A gearmotor is bolted to a thin bracket at its front and needs propping near its tail, so that wheel loads don't tilt it. The prop has to carry about 60 N up or down.

Distances are from the robot's centre along the motor's axis, heights from the floor plate's top. The motor's steel can is 35.8 mm in diameter, its axis 20 mm up, and it runs from 52 to 89 mm out. Further in is a plastic encoder cap that must carry nothing. The deck's underside is 40 mm up.

The floor plate is 2.28 mm thick. Two 3.2 mm slots have their end arcs centred 59 mm out, 12.1 mm to either side of the axis, and run inward and apart at 30° to it. The motor goes in lengthwise from the centre, its 36 mm gearbox first, before the deck is on. 300 a year.

Both plates are near the can, so the simplest prop is a collar that fills the gap between them. It is 39.9 mm high with a flat foot and crown 29 mm wide, and the deck shuts it in without a screw.

The bore is 36.3 mm, 0.3 mm over the gearbox and 0.5 mm over the can, with chamfered rims, so the motor slides through. The collar is 10 mm long and sits wholly on the steel, clear of the encoder cap.

Two pegs, 2.8 mm in diameter and 2 mm long, stand in the slots' ends and don't reach through the plate. The slots spread apart, so a pair of pegs at a fixed distance can't slide along them.

I print it in PA12 powder with the bore upright, which keeps it round. 60 N is little for walls of 1.35 mm and more, and 300 a year don't call for a mould. Such prints vary by about 0.3 mm either way, which can use up both the 0.1 mm under the deck and the bore's 0.3 mm over the gearbox. So before it's fitted, each collar has to be tried on a 36 mm gearbox and measured from foot to crown between the pegs, 40 mm at most, and sanded where it binds or is too high.

The model, in build123d:

```python
"""Motor saddle. A collar with a flat foot and a flat crown; the motor slides through it along x.

x = 0 is the collar's middle, 59 mm out from the robot's centre; z = 0 is the floor plate's top.
"""

from build123d import *

DOWN = (Align.CENTER, Align.CENTER, Align.MAX)
DRIVE_BEARINGS = (180, 300, 60)
BOARD_BAY, BATTERY_BAY, _ = BAY_BEARINGS = (0, 120, 240)
STANDOFF_L = 40
AXLE_UP = STANDOFF_L / 2  # the motors lie midway between the plates
SIDE_SLOTS = {30: 35, 40: 45, 50: 55}  # row: far end
SADDLE_D, SADDLE_BORE, SADDLE_W, SADDLE_L, SADDLE_H, SADDLE_CHAMFER = 39, 36.3, 29, 10, 39.9, 0.4
SADDLE_ROW, SADDLE_PEG_D, SADDLE_PEG_L = 40, 2.8, 2  # two pegs stand in the far ends of this row's side slots
SADDLE_R, SADDLE_PEG_Y, _ = Vector(SADDLE_ROW, SIDE_SLOTS[SADDLE_ROW]).rotate(Axis.Z, BOARD_BAY - DRIVE_BEARINGS[2])

with BuildPart() as saddle:
    with BuildSketch(Plane.YZ):
        Rectangle(SADDLE_W, SADDLE_H, align=(Align.CENTER, Align.MIN))
        with Locations((0, AXLE_UP)):
            Circle(SADDLE_D / 2)
            Circle(SADDLE_BORE / 2, mode=Mode.SUBTRACT)
    extrude(amount=SADDLE_L / 2, both=True)
    chamfer(saddle.edges().filter_by(GeomType.CIRCLE).group_by(SortBy.RADIUS)[0], SADDLE_CHAMFER)
    with Locations((0, SADDLE_PEG_Y), (0, -SADDLE_PEG_Y)):
        Cylinder(SADDLE_PEG_D / 2, SADDLE_PEG_L, align=DOWN)
    chamfer(saddle.edges().group_by(Axis.Z)[0], SADDLE_CHAMFER)

result = saddle.part
```
